Lid for a robot's water tank, sealed for good. Datum: tank rim z = 0, robot centre x = y = 0; mm.

1. Tank: polycarbonate, 1.4 walls. Its body spans y −40 to 48, from x 112.5 out to an R65.3 arc about (74, 0). An arm, y 36 to 48, runs back to an R9 head at (4, 47). Between y ±35.2 its wall reaches out to R68.4 and shows.
2. Capacity: the tank holds 34 ml to its rim; 50 ml is needed.
3. Room: the cover's edge is at z 1.8 and its ribs at z 18.3. Its inner wall leans from R66.5 to R64.5.
4. Felt in the tank: 8 wide, top at z −3.8, along y 42 and then an R59.3 arc about (74, 0). Hold it down about 0.6, also at the head, where it feeds a wick.
5. Vent membrane: 8 mm, stuck on at (122, 0).
6. Any attitude. 50,000 a year.

The tank lacks 16 ml, and the only free room is upward. A dome over the body rises 18 mm, just short of the cover's ribs, and adds about 25 ml. Its sides lean 3 degrees to stay inside the leaning cover. The walls are 1.4 mm, like the tank's.

Polycarbonate matches the tank, so the two can be welded ultrasonically. Flat on flat, though, lid and rim would give no surely tight weld. So the lid's underside has a pointed ridge to melt, 0.5 mm high and 0.6 mm wide at its foot, all round along the middle of the tank's 1.4 mm wall. It spreads to a film about 0.1 mm thick, for which the 0.3 mm under the cover's ribs leaves room. A 1.5 mm flange follows the rim and closes the arm. At the end it runs out flush with the visible wall. A low tongue in the arm and two ribs that reach below the rim locate the lid before welding. They go 1.2 and 2 mm down, so they still hold it while it stands on the ridge.

Eight studs hang down to the felt and press it about 0.5 mm, as the weld's film takes 0.1 of their 0.6: five along the arm and head, three round the arc. The one at the head keeps felt and wick in contact.

A 1 mm hole under the membrane lets air in as water leaves. The ridge, studs, ribs and tongue all point down, so a plain two-part injection mould forms them.

CAD program (CadQuery, mm):

```python
"""Tank lid. Here z = 0 is the window's glass, and the tank's rim lies at z = 36.2."""

import math
import cadquery as cq

WALL, RIB = 2, 1.2
DRAFT, RIB_DRAFT = 1, 0.6
PLAY = 0.15  # between mouldings that locate each other
STACK = 0.3  # over pieces that the cover only keeps in their place
END_X, END_R, WAIST_Y = 74, 68.5, 63
BASE_Z = 21
SEAM_Z = 38
FLOOR_Z = BASE_Z + WALL
BAND_LEAN = 3
WINDOW_Y = 35.3
TANK_LID_T = 1.5
TANK_X, TANK_Y, DOME_Y, TANK_IN, TANK_WALL, TANK_TOP_Z = 112.5, (-40, 48), 44, 3.2, 1.4, 54.2
TANK_SEAM_Z = SEAM_Z - TANK_LID_T - STACK
RIDGE_H, RIDGE_FOOT, RIDGE_EDGE = 0.5, 0.6, 0.05  # it melts in the weld
BREATHER_X = 122
NOZZLE = (4, 47)
HEAD_R = 9
ARM_W = 12
FEED_W = 8
FEED_Z = FLOOR_Z + TANK_WALL
FEED_R = END_R - TANK_IN - TANK_WALL - FEED_W / 2 - 0.6


def oblong(x0, x1, y0, y1):
    return cq.Sketch().push([((x0 + x1) / 2, (y0 + y1) / 2)]).rect(x1 - x0, y1 - y0).reset()


def circles(d, *spots):
    return cq.Sketch().push(spots).circle(d / 2).reset()


def polar(r, degrees):
    return r * math.cos(math.radians(degrees)), r * math.sin(math.radians(degrees))


def drafted(plan, z0, z1, draft=RIB_DRAFT):
    """Extrusions that have the sketch's size at z0 and narrow toward z1, upward or downward."""
    body = cq.Workplane("XY").placeSketch(plan).extrude(abs(z1 - z0), taper=draft)
    return (body if z1 > z0 else body.mirror("XY")).translate((0, 0, z0))


def outline(inset=0):
    """The shell's plan: two round ends joined by hollow arcs."""
    waist_r = (END_X**2 + WAIST_Y**2 - END_R**2) / (2 * (END_R - WAIST_Y))
    share = (END_R - inset) / (END_R + waist_r)
    x, y, tip, waist = END_X * (1 - share), (WAIST_Y + waist_r) * share, END_X + END_R - inset, WAIST_Y - inset
    wire = (
        cq.Workplane("XY")
        .moveTo(x, -y)
        .threePointArc((tip, 0), (x, y))
        .threePointArc((0, waist), (-x, y))
        .threePointArc((-tip, 0), (-x, -y))
        .threePointArc((0, -waist), (x, -y))
        .close()
        .val()
    )
    return cq.Sketch().face(wire)


def tank_plan(inset=0, far=TANK_Y[1]):
    return (
        outline(TANK_IN + inset)
        .face(oblong(TANK_X + inset, 2 * END_X, TANK_Y[0] + inset, far - inset), mode="i")
        .vertices()
        .fillet(4 - inset)
        .reset()
    )


def arm_plan(inset=0, end=TANK_X + 4.1):
    """The tank's arm, which runs along the far side to a round head over the atomiser."""
    y0, y1 = TANK_Y[1] - ARM_W + inset, TANK_Y[1] - inset
    return (
        oblong(NOZZLE[0] - 3 + inset, end, y0, y1)
        .vertices("<X and <Y")
        .fillet(5 - inset)
        .reset()
        .face(circles(2 * (HEAD_R - inset), NOZZLE))
        .clean()
    )


def body_plan(inset=0):
    return tank_plan(inset).face(arm_plan(inset)).clean()


def rim(inset, z0, z1, draft):
    """The tank's rim, so far inside its outer edge: the body with its arm, and the part that shows in the window."""
    bay = outline(0.15 + inset).face(
        oblong(TANK_X + 10, END_X + END_R, 0.1 - WINDOW_Y + inset, WINDOW_Y - 0.1 - inset), mode="i"
    )
    return drafted(body_plan(inset), z0, z1, draft).union(drafted(bay, z0, z1, draft))


FEED_Y = TANK_Y[1] - ARM_W / 2


def on_feed(angle):
    x, y = polar(FEED_R, angle)
    return END_X + x, y


press = FEED_Z + FEED_W - 0.6
room = (
    drafted(tank_plan(TANK_WALL, DOME_Y), TANK_SEAM_Z, TANK_TOP_Z - TANK_WALL, BAND_LEAN)
    .faces(">Z")
    .edges()
    .fillet(0.8)
)

window = oblong(TANK_X + 10, END_X + END_R, 0.1 - WINDOW_Y, WINDOW_Y - 0.1)
flange = drafted(outline(0.05), SEAM_Z, BASE_Z, BAND_LEAN).intersect(
    drafted(window, TANK_SEAM_Z, TANK_SEAM_Z + TANK_LID_T, 0)
)

# runs along the middle of the tank's wall, and melts to a tight seam
slope = math.degrees(math.atan((RIDGE_FOOT - RIDGE_EDGE) / 2 / RIDGE_H))
ridge = rim((TANK_WALL - RIDGE_FOOT) / 2, TANK_SEAM_Z, TANK_SEAM_Z - RIDGE_H, slope).cut(
    rim((TANK_WALL + RIDGE_EDGE) / 2, TANK_SEAM_Z - RIDGE_H, TANK_SEAM_Z, slope)
)

lid = (
    drafted(tank_plan(0, DOME_Y), TANK_SEAM_Z, TANK_TOP_Z, BAND_LEAN)
    .faces(">Z")
    .edges()
    .fillet(2.2)
    .union(flange)
    .union(drafted(body_plan(), TANK_SEAM_Z, TANK_SEAM_Z + TANK_LID_T, 0))
    .cut(room)
    .union(ridge)
)

# a tongue in the arm and ribs that run on past the seam locate it for welding
tongue = arm_plan(TANK_WALL + PLAY, TANK_X).face(arm_plan(TANK_WALL + PLAY + RIB, TANK_X + 1), mode="s")
lid = lid.union(drafted(tongue, TANK_SEAM_Z, TANK_SEAM_Z - 1.2, 0))
inner_x = TANK_X + TANK_WALL - 0.1
ribs = cq.Sketch().push([(inner_x + 1.5, y) for y in (-24, 24)]).rect(3, 1.7).reset()
lid = lid.union(drafted(ribs, TANK_TOP_Z - 1.2, TANK_SEAM_Z - 2))

# studs hold the feed felt down, and press it on the wick
arm_studs = circles(2.4, NOZZLE, *[(x, FEED_Y) for x in range(25, 110, 27)])
lid = lid.union(drafted(arm_studs, TANK_SEAM_Z, press, DRAFT))
feed_studs = circles(2.8, *[on_feed(angle) for angle in (-27, 0, 27)])
lid = lid.union(drafted(feed_studs, TANK_TOP_Z - 1.2, press))

# under the breather
lid = lid.cut(cq.Workplane("XY", origin=(BREATHER_X, 0, TANK_TOP_Z)).circle(0.5).extrude(-2))

result = lid
```
